A torch's needle valve needs a seat that shuts gas-tight by hand and meters a small flow. Distances run along the spindle's axis from the centre line of the gas inlet passage.

- It sits in a blind metal bore: 5 mm across down to 3.1 mm, 4.8 mm down to 2.6 mm, then a 118° cone to a 3 mm inlet at 2.06 mm.
- The outlet breaks into the bore's wall from 4.7 mm outwards. No gas may creep round the seat.
- The spindle's flat shoulder, 4.2 mm across, must stop at 6.2 mm. Ahead of it a needle tapers from 1.04 mm, 0.3 mm from the shoulder, to 0.91 mm, 0.9 mm further in.
- Closing force: up to 0.53 kN.
- Butane at up to 6 bar.
- 300,000 a year, fitted without adhesive.

The seat has two jobs: a face to shut on and a bore to meter in. Acetal is soft enough to seal against brass and stiff enough to keep a bore. Injection moulding lets one ground pin core that bore, 1 mm across and held to ±0.03 mm, because the flame's setting depends on it.

The needle's 1.04 mm end is tight in the bore when shut. A 0.3 mm lead-in guides it and leaves a flat face for the shoulder. At 0.53 kN over 11.8 mm² the face carries about 45 MPa, which acetal should bear; shut-off is to be cycled.

The skirt is 5.08 mm across, so it grips the 5 mm bore by 0.08 mm. Its band starts at 3.4 mm, ahead of the outlet's opening at 4.7 mm, and so seals all round there. The foot follows the bore's cone and takes the closing force over 11 mm², at about 48 MPa. The head narrows to 4.6 mm to leave gas a way round it.

The model, in FreeCAD:

```python
"""Valve seat. Soft seat, pressed onto the barrel's floor. The needle meters in its bore, and the spindle's shoulder shuts on its face."""

from math import radians, tan
import FreeCAD as App
import Part
from FreeCAD import Vector

POINT = 1 / tan(radians(59))  # height of a drill's point over its radius
CROSS_D = 3
SEAL_BORE = 5
SEAT_X, SEAT_BORE, SEAT_WALL, SEAT_HEAD_D, SEAT_LEAD_IN, SEAT_GRIP = 6.2, 1, 1.2, 4.6, 0.3, 0.08
CHAMBER_X = 2.6
FLOOR_X = CHAMBER_X - POINT * (SEAL_BORE - 0.2 - CROSS_D) / 2

skirt, head = (SEAL_BORE + SEAT_GRIP) / 2, SEAT_HEAD_D / 2

# (station, radius) points: out along the skirt and head, back through the hollow
profile = [
    (FLOOR_X, CROSS_D / 2),
    (CHAMBER_X, SEAL_BORE / 2 - 0.1),
    (CHAMBER_X + 0.5, SEAL_BORE / 2 - 0.1),
    (CHAMBER_X + 0.8, skirt),
    (SEAT_X - SEAT_WALL + 0.3, skirt),
    (SEAT_X - SEAT_WALL + 0.5, head),
    (SEAT_X, head),
    (SEAT_X, SEAT_BORE / 2 + SEAT_LEAD_IN),
    (SEAT_X - SEAT_LEAD_IN, SEAT_BORE / 2),
    (SEAT_X - SEAT_WALL, SEAT_BORE / 2),
    (SEAT_X - SEAT_WALL - 0.6, CROSS_D / 2 - 0.3),
]

outline = Part.makePolygon([Vector(x, 0, r) for x, r in profile + profile[:1]])
result = Part.Face(outline).revolve(Vector(0, 0, 0), Vector(1, 0, 0), 360)
Part.show(result)
```
